The hinge-side end of a panic bar needs a cover that leaves nothing for a sleeve or strap to catch on. It should look like a finished fitting, in the bar's silver, and survive knocks from bags and trolleys. It carries no other load.

Zero is the rail's end; plus runs along the bar, and heights are from the door's face.

- Rail: 47 mm wide, top at 49 mm.
- Bar: 34 mm wide, starts at 14.5 mm. Its face is 70 mm high at rest and 52 mm pressed.
- Bracket: two upright tabs from −11 to −1, 18 mm high, 50.9 mm apart outside at the door and leaning in 2 degrees each. Each has a tapped M3 hole at −6, 12 mm high.
- Door frame: 24 mm beyond the rail's end.

Nothing may stand more than 100 mm off the door. We need 3,000 a year.

Knocks and a rounded, two-level shape point to a zinc die casting, powder coated. Walls are an even 2.5 mm, and the sides have 2 degrees of draft. That is also the tabs' lean, so the cover sits parallel to them with 0.3 mm of play at each side.

The cover runs from −18 to 15 mm, which keeps 6 mm from the frame. A lower shoulder, 56.5 mm wide and 53 mm high, goes over the rail's end and is open toward the rail. A narrower crest, 42 mm wide, rises to 72 mm, 2 mm above the resting bar. Its wall toward the bar is closed, so when the bar sinks 18 mm, a sleeve meets a smooth face and no opening. Outer edges are rounded.

The fixing screws go in from the sides, away from the hand. Their holes are countersunk for M3 heads, so nothing stands proud.

The model, in CadQuery:

```python
"""End cap. x runs along the bar from the door's middle, so the rail's end is at x = -436; z is the height from the door's face."""

from math import cos, radians, sin, tan
import cadquery as cq

M3 = 3.4
BAR_W = 34
COVER_H, WALL, DRAFT, COVER_SCREW_Z = 72, 2.5, 2, 12  # depth, wall and side screws
CAP_X, CAP_W, CAP_SHOULDER, CAP_SCREW_X, CAP_SINK = (-454, -421), 56.5, 53, -442, 6.72
LEAN = tan(radians(DRAFT))
CAP_SCREWS = [
    cq.Plane(
        origin=(CAP_SCREW_X, s * (CAP_W / 2 - LEAN * COVER_SCREW_Z), COVER_SCREW_Z),
        xDir=(1, 0, 0),
        normal=(0, s * cos(radians(DRAFT)), sin(radians(DRAFT))),
    )
    for s in (1, -1)
]


def hood(width, radius, left, right, height, right_radius, left_radius):
    """A solid on z = 0 with rounded upper corners; its flanks lean in and are rounded."""
    solid = (
        cq.Workplane("XZ")
        .polyline([(left, 0), (right, 0), (right - LEAN * height, height), (left + LEAN * height, height)])
        .close()
        .extrude(width / 2, both=True)
    )
    solid = solid.edges("|Y").edges(">Z").edges(">X").fillet(right_radius)
    solid = solid.edges("|Y").edges(">Z").edges("<X").fillet(left_radius)

    wedge_h = COVER_H + 10
    wedge_top = width / 2 - LEAN * wedge_h
    wedge = (
        cq.Workplane("YZ", origin=(CAP_X[0] - 10, 0, 0))
        .polyline([(-width / 2, 0), (width / 2, 0), (wedge_top, wedge_h), (-wedge_top, wedge_h)])
        .close()
        .extrude(60)
    )
    solid = solid.intersect(wedge)
    return solid.faces("<Y or >Y").edges().filter(lambda e: e.Center().z > 1).fillet(radius)


def end_cap_form(inset=0):
    """The end cap as a solid, or with its wall as inset, its hollow, which is open toward the rail."""
    left, right, low, top = CAP_X[0] + inset, CAP_X[1], CAP_SHOULDER - inset, COVER_H - inset
    shoulder = hood(CAP_W - 2 * inset, 3.5 - inset, left + 1, right + 2 * inset, low, 4 - inset, 10 - inset)
    tower = hood(BAR_W + 8 - 2 * inset, 3.5 - inset, left, right - inset, top, 4 - inset, 14 - inset)

    def on_seam(edge):
        """Whether the edge is where the shoulder and the tower meet, above the base."""
        middle = edge.positionAt(0.5)
        point = cq.Vertex.makeVertex(*middle.toTuple())
        return middle.z > 1 and all(body.val().distance(point) < 2e-4 for body in (shoulder, tower))

    return shoulder.union(tower).edges().filter(on_seam).fillet(0.5)


def end_cap_casting():
    return end_cap_form().cut(end_cap_form(WALL))


cap = end_cap_casting()
for screw in CAP_SCREWS:
    cap = cap.copyWorkplane(cq.Workplane(screw)).cskHole(M3, CAP_SINK, 90, depth=2 * WALL)

result = cap
```
